- One of three gears in a row that carry drive from one wheel axle to the other in a crawler's gear case.
- It turns on a bronze bush, 12 mm outside and 10 mm long, pressed into it. The bush's end faces run against the pin's head and the cover.
- Datum: its own axis. A gear of module 1 with 24 teeth, 20° pressure angle and 8 mm face lies 24 mm away on either side.
- Each mesh loads it with up to 1333 N, in both directions of drive: the drive's limit of 16 N m on a pitch radius of 12 mm, all of which goes to the rear wheel when the front one lifts or slips.
- Runs in grease at about 33 rpm.
- Yearly need: 120.

Its neighbours set the toothing: module 1 at 24 mm gives 24 teeth. What remains is width, material and how it meets the bush.

An idler's tooth is pushed on one flank by the driver and on the other by the driven gear, so its root bends both ways every turn. At 1333 N on an 8 mm face that is about ±500 MPa, which calls for case-hardened 16MnCr5. The blank is turned, hobbed and hardened, and the bore is then ground to take the press fit.

The face matches the neighbours' 8 mm. The 10 mm bush therefore stands out on both sides, and bronze, not hardened steel, rubs on the end faces. With no hub or keyway, the ring is 4.75 mm thick from bore to root, stiff enough to hold the bush round.

The model, in FreeCAD:

```python
"""Idler gear."""

import math
import FreeCAD as App
import Part
from FreeCAD import Vector

SIDES = (-1, 1)
LEAD = 0.5  # lead-in chamfer of bores, spigots and shaft ends
BACKLASH = 0.1
SPUR_MODULE = 1
SPUR_TEETH = 24
SPUR_FACE = 8
IDLER_BORE = 12


def polar(radius, angle):
    return Vector(radius * math.cos(math.radians(angle)), radius * math.sin(math.radians(angle)), 0)


def flank(module, teeth, backlash):
    """Half of an involute tooth with 20 degrees of pressure: (radius, degrees from its middle) from root to tip."""
    pitch, involute = module * teeth / 2, lambda a: math.tan(a) - a
    base, root, tip = pitch * math.cos(math.radians(20)), pitch - 1.25 * module, pitch + module
    half = lambda r: (math.pi * module / 2 - backlash) / 2 / pitch + involute(math.radians(20)) - involute(math.acos(min(base / r, 1)))
    start = max(base, root + 0.2 * module)
    return [(r, math.degrees(half(r))) for r in (root, start, pitch, tip)]


def gear(module, teeth, backlash=BACKLASH):
    points = flank(module, teeth, backlash)
    root, half = points[0]
    tip = points[3][0]
    edges = []
    for k in range(teeth):
        middle = 360 * k / teeth
        rise, fall = ([polar(r, middle + s * a) for r, a in points] for s in SIDES)
        gap = polar(root, 360 * (k + 0.5) / teeth)
        following = polar(root, 360 * (k + 1) / teeth - half)
        edges += [
            Part.LineSegment(rise[0], rise[1]).toShape(),
            Part.Arc(rise[1], rise[2], rise[3]).toShape(),
            Part.Arc(rise[3], polar(tip, middle), fall[3]).toShape(),
            Part.Arc(fall[3], fall[2], fall[1]).toShape(),
            Part.LineSegment(fall[1], fall[0]).toShape(),
            Part.Arc(fall[0], gap, following).toShape(),
        ]
    return Part.Face(Part.Wire(edges))


def make_idler_gear():
    wheel = gear(SPUR_MODULE, SPUR_TEETH).extrude(Vector(0, 0, SPUR_FACE))
    bore = Part.makeCylinder(IDLER_BORE / 2, SPUR_FACE)
    lead = Part.makeCone(IDLER_BORE / 2, IDLER_BORE / 2 + LEAD, LEAD, Vector(0, 0, SPUR_FACE - LEAD))
    return wheel.cut(bore).cut(lead)


result = make_idler_gear()
Part.show(result)
```
